A refrigerated counter needs a floor that closes its foam space and ties the front frame to the back, between side panels 1,843 mm apart. Measured from the middle of the counter's lower front edge, it takes M5 screws of three door brackets at x = −898, 281 and 898, y = 17 and 87; four M6 bolts of a 13 kg condensing unit at x = 355 and 615, y = 432 and 652; two 24 mm feet of a loose water pan at x = −30 and 130, y = 520; and a cable bushing for a 14 mm hole at x = −725, y = 630. Magnetic door gaskets close on its front face, at y = 0.8, 29 to 49 mm up, below a sill at 50 mm. Its rear face, at y = 684, holds five rivet nuts with 7 mm bodies, 14 mm up, at x = 0, ±660 and ±798. The kitchen floor is wet; 3,000 are needed a year.

The gaskets need a magnetic face and the wet floor a stainless one, so the base is 430 stainless. It is one 1.2 mm sheet, laser-cut and folded up on all four sides, which suits 3,000 a year without a press tool.

The front flange rises 50 mm to the sill and gives the gaskets their landing along the sill. The rear flange is 25 mm high, enough for the rivet nuts at 14 mm. The side flanges are 16 mm and lap the side panels for welding. All bends have a 4 mm inside radius, and the corners are cut back so that the flanges fold without tearing. At each front corner this leaves a hole 5.8 mm square, which would let foam out and wash water in. Once the side panels are on, and before the counter's liner goes in and hides the corners, a 20 mm square of foil-backed butyl tape is pressed over each hole from inside. A slit from the middle of one edge to the centre lets the tape fold into the corner, where it grips at least 4 mm of floor and flanges around the hole. A 30 mm square would ride up on the tapped plate for the door bracket's screws, which begins 6.7 mm from the hole.

M5 screws get 5.5 mm holes and M6 bolts 6.6 mm. The pan's feet stand in 27 mm holes, which leave 1.5 mm of play each way: the pan drops in easily but cannot wander.

The part in OpenSCAD (millimetres):

```openscad
// Base.

$fn = 96;

WIDTH = 1847;
DEPTH = 762;
OVERHANG = 76;
FLANGE = 25;
SEAM = 0.2;
THIN = 0.8;
THICK = 1.2;
LONG_R = 4;
SIDE_X = WIDTH / 2 - THICK;
BACK_Y = DEPTH - OVERHANG - THICK;
SILL_Z = 50;
LAP = 16;
DOOR_PITCH = 617;
DOORS = [[-DOOR_PITCH, -1], [0, 1], [DOOR_PITCH, 1]];  // middle, hinge side
PIVOT_X = 281;
HINGE_PITCH = 70;
FOOT_Y = 52;
WATER_PAN_AT = [50, 520];
DIMPLE_PITCH = 160;
DIMPLE_HOLE = 27;
UNIT_AT = [485, 542];
UNIT_HOLES = [260, 220];
COVER_W = 1400;
END_COVER_W = 192;
COVER_Z = 143;
COVER_SCREWS = [660, 258];
RIVET_D = 7;
END_COVER_X = (COVER_W + END_COVER_W) / 2 + 2;
GLAND_AT = [-725, 630];
BUSHING_D = 14;

function arc(centre, radius, from, to, steps = $fn / 4) =
    [for (i = [0 : steps])
        let (angle = from + (to - from) * i / steps)
        centre + radius * [cos(angle), sin(angle)]];

// Sheet bent up at both ends. Its outer faces lie at a, at b and at zero height.
module folded(a, b, rise_a, rise_b, t, radius, length) {
    r = radius + t;
    linear_extrude(height = length)
        polygon(concat(
            [[a, rise_a]],
            arc([a + r, r], r, 180, 270),
            arc([b - r, r], r, 270, 360),
            [[b, rise_b], [b - t, rise_b]],
            arc([b - r, r], radius, 360, 270),
            arc([a + r, r], radius, 270, 180),
            [[a + t, rise_a]]
        ));
}

function grid(pitch_x, pitch_y, nx, ny, x = 0, y = 0) =
    [for (i = [0 : nx - 1], j = [0 : ny - 1])
        [x + (i - (nx - 1) / 2) * pitch_x, y + (j - (ny - 1) / 2) * pitch_y]];

PIVOTS = [for (door = DOORS) door[0] + door[1] * PIVOT_X];
FOOT_SCREWS = [for (pivot = PIVOTS) each grid(0, HINGE_PITCH, 1, 2, pivot, FOOT_Y)];
REAR_SCREWS = concat(
    grid(COVER_SCREWS[0], COVER_SCREWS[1], 3, 2, 0, COVER_Z),
    grid(2 * END_COVER_X, COVER_SCREWS[1], 2, 2, 0, COVER_Z)
);
UNIT_BOLTS = grid(UNIT_HOLES[0], UNIT_HOLES[1], 2, 2, UNIT_AT[0], UNIT_AT[1]);

// Holes through a sheet that lies in the plane.
module pierce(points, d, reach = 5) {
    for (p = points)
        translate([p[0], p[1], 0])
            cylinder(d = d, h = 2 * reach, center = true);
}

x = SIDE_X - THIN;
rear = BACK_Y - THIN;
inset = THICK + SEAM;

// Two bent strips, along x and along y, that cross to form a box with a relief at each corner;
// butyl tape closes the front two before foaming
size = 2 * LONG_R + 3 * THICK;

module lengthwise() {
    difference() {
        translate([inset - x, 0, 0])
            rotate([90, 0, 90])
                folded(THIN, rear, SILL_Z, FLANGE, THICK, LONG_R, 2 * (x - inset));
        for (end = [-x, x])
            translate([end, 0, 0])
                cube([size, 2 * WIDTH, size], center = true);
    }
}

module crosswise() {
    difference() {
        translate([0, rear - inset, 0])
            rotate([90, 0, 0])
                folded(-x, x, LAP, LAP, THICK, LONG_R, rear - THIN - 2 * inset);
        for (end = [THIN, rear])
            translate([0, end, 0])
                cube([2 * WIDTH, size, size], center = true);
    }
}

module base() {
    difference() {
        union() {
            lengthwise();
            crosswise();
        }
        pierce(FOOT_SCREWS, 5.5);
        pierce([GLAND_AT], BUSHING_D);
        pierce(UNIT_BOLTS, 6.6);
        pierce(grid(DIMPLE_PITCH, 0, 2, 1, WATER_PAN_AT[0], WATER_PAN_AT[1]), DIMPLE_HOLE);
        translate([0, rear, 0])
            rotate([90, 0, 0])
                pierce([for (i = [0 : 2 : len(REAR_SCREWS) - 1]) REAR_SCREWS[i]], RIVET_D);
    }
}

base();
```
